Design the lever that carries a satellite's magnetometer mast on its spring hinge.

- Datum: hinge axis y; x outboard, z forward. Room along the axis: y = ±16.
- The 10 mm shaft is fixed by a 4 mm cross pin at y = 6, which must be removable.
- Mast: tube 22 x 3 mm, open position along x at z = 47.5, free from x = 42 outward. A cable leaves its inner end.
- A spring leg of 3.5 mm wire at x = -20, y = 19.4, ending at z = 32, pushes inboard on a 6 mm dowel in the lever: 2.6 N m folded.
- Stop: fixed 6 mm dowel at x = 15.5, z = 0, reaching to y = -11.
- Latch: sprung pin, 8 mm body, 29 mm long with its spring, at x = -29.5, z = -5.2, entering the fixed cheek at y = -17; 3 mm tail opposite.
- Folds 90 degrees, toward -z, over a fixed foot whose top is at z = -23 and reaches out to x = 8. Ground load 10 N m.
- Four a year.

With only 10 N m to carry, one dowel can stop both ends of the travel. A 90 degree arc groove, 6 mm deep, runs on it. The load there is 10 / 0.0155 = 650 N, about 22 MPa on the groove's wall, which 7075-T6 bears easily.

The mast lies straight above the shaft, so hub and socket form one compact block, 31.8 mm wide, milled from block. The socket is 50 mm deep with a cross pin at half depth, and a 16 mm hole behind it passes the cable.

The spring's dowel sits at z = 24. That leaves 8 mm of leg beyond it and keeps the force to 110 N. Its seat has at least 4.5 mm of wall. The hole for the shaft's pin slopes 20 degrees and runs right through the lever, so the pin can be punched out. The latch bore stops 2.9 mm short of the far face, and that floor backs its spring.

CAD program (CadQuery, mm):

```python
"""Mast arm."""

import math
import cadquery as cq

AXIS_H = 30
CHEEK_IN = (-17, 69)
LOBE_R = 37
SHAFT_D = 10
ARM_W, HUB_R, SOCKET_DEEP, SOCKET_FLOOR = 31.8, 21.5, 50, 8
CROSS_PIN_D = 4
CROSS_PIN_Y = 6
PIN_CIRCLE_R, STOP_D, STOP_DEEP = 15.5, 6, 6
DOWEL_FIT = 0.02  # a dowel's hole is reamed so much under where it stays, and over where it slips
LATCH_R = 30
LATCH_ANGLE = 190
LATCH_RESERVE = 1.5
LATCH_BODY = (8, 10)
LATCH_STEM = (5, 9)
LATCH_LIFT = 9.5
COIL_R = 20
COIL_WIRE = 3.5
SPRING_POST_X = -COIL_R - COIL_WIRE / 2 - STOP_D / 2
HINGE_R, ROOT, MOUTH, TRAVEL, PIN, POST = 397, (400, 77.5), 39, 90, -20, 24
ROD_D = 22
ROD_WALL = 3
CLEAR_3 = 3.4


def polar(r, degrees):
    return r * math.cos(math.radians(degrees)), r * math.sin(math.radians(degrees))


LATCH = polar(LATCH_R, LATCH_ANGLE)
LATCH_SPRING_L = LATCH_STEM[1] + LATCH_LIFT
LATCH_FLOOR_Y = CHEEK_IN[0] + LATCH_RESERVE + LATCH_BODY[1] + LATCH_SPRING_L

half = ARM_W / 2
rod_x, rod_z = ROOT[0] - HINGE_R, ROOT[1] - AXIS_H  # the rod lies along X
mouth_x = rod_x + MOUTH
socket_l = SOCKET_DEEP + SOCKET_FLOOR

# The web round the hub, the spring's post, the latch and the rod
web = (
    cq.Sketch()
    .arc((0, 0), HUB_R, 0, 360)
    .arc((SPRING_POST_X, POST), STOP_D + 1.5, 0, 360)
    .arc(LATCH, STOP_D + 1.5, 0, 360)
    .arc((mouth_x - 30, rod_z), ROD_D / 2 + 1, 0, 360)
    .hull()
)
piece = cq.Workplane("XZ").placeSketch(web).extrude(half, both=True)

# The socket's block, with its inner corners rounded into the web
block = cq.Workplane("XY").box(socket_l, ARM_W, ARM_W).translate((mouth_x - socket_l / 2, 0, rod_z))
piece = piece.union(block)
piece = piece.edges(
    cq.selectors.NearestToPointSelector((23.2, 0, rod_z - half))
    + cq.selectors.NearestToPointSelector((mouth_x - socket_l, 0, 40.55))
).fillet(5.5)

# The stop pin's groove
front = cq.Workplane("XZ", origin=(0, -half, 0))
groove_r = (STOP_D + 0.1) / 2
inner, outer = PIN_CIRCLE_R - groove_r, PIN_CIRCLE_R + groove_r
end_x, end_z = polar(PIN_CIRCLE_R, TRAVEL)
cap_x, cap_z = polar(groove_r, TRAVEL + 90)
groove = (
    front.moveTo(outer, 0)
    .threePointArc(polar(outer, TRAVEL / 2), polar(outer, TRAVEL))
    .threePointArc((end_x + cap_x, end_z + cap_z), polar(inner, TRAVEL))
    .threePointArc(polar(inner, TRAVEL / 2), (inner, 0))
    .threePointArc((PIN_CIRCLE_R, -groove_r), (outer, 0))
    .close()
    .extrude(-STOP_DEEP)
)
piece = piece.cut(groove)

# The holes that enter from the latch side
piece = piece.copyWorkplane(front).pushPoints([(0, 0)]).cskHole(SHAFT_D, SHAFT_D + 1, 90)
piece = piece.copyWorkplane(front).pushPoints([LATCH]).cboreHole(CLEAR_3, LATCH_BODY[0], LATCH_FLOOR_Y + half)
piece = piece.copyWorkplane(front).pushPoints([(mouth_x - SOCKET_DEEP / 2, rod_z)]).hole(CROSS_PIN_D)

# The spring post's seat
post_d = STOP_D - DOWEL_FIT
post_r, post_lead = post_d / 2, (STOP_D + 0.6 - post_d) / 2
post_seat = (
    cq.Workplane("XY", origin=(SPRING_POST_X, half, POST))
    .polyline([
        (0, 1),
        (post_r + post_lead + 1, 1),
        (post_r, -post_lead),
        (post_r, -9.5),
        (0, -9.5 - 0.3 * post_d),
    ])
    .close()
    .revolve(360, (0, 0), (0, 1))
)
piece = piece.cut(post_seat)

# A rod's socket, 22 H7, open behind for the cables
socket = (
    cq.Workplane("XZ", origin=(mouth_x, 0, rod_z))
    .polyline([
        (1, 0),
        (1, ROD_D / 2 + 1.5),
        (-0.5, ROD_D / 2),
        (-SOCKET_DEEP, ROD_D / 2),
        (-SOCKET_DEEP - 0.3 * ROD_D, 0),
    ])
    .close()
    .revolve(360, (0, 0), (1, 0))
)
through = (
    cq.Workplane("YZ", origin=(mouth_x, 0, rod_z))
    .circle(ROD_D / 2 - ROD_WALL)
    .extrude(-(socket_l + 1))
)
piece = piece.cut(socket).cut(through)

far = LOBE_R + 2  # the shaft's pin can be punched out from either end
pin_x, pin_z = polar(1, PIN)
shaft_pin = (
    cq.Workplane(cq.Plane(origin=(-far * pin_x, CROSS_PIN_Y, -far * pin_z), xDir=(0, 1, 0), normal=(pin_x, 0, pin_z)))
    .circle(CROSS_PIN_D / 2)
    .extrude(far + HUB_R + 1)
)
piece = piece.cut(shaft_pin)

result = piece
```
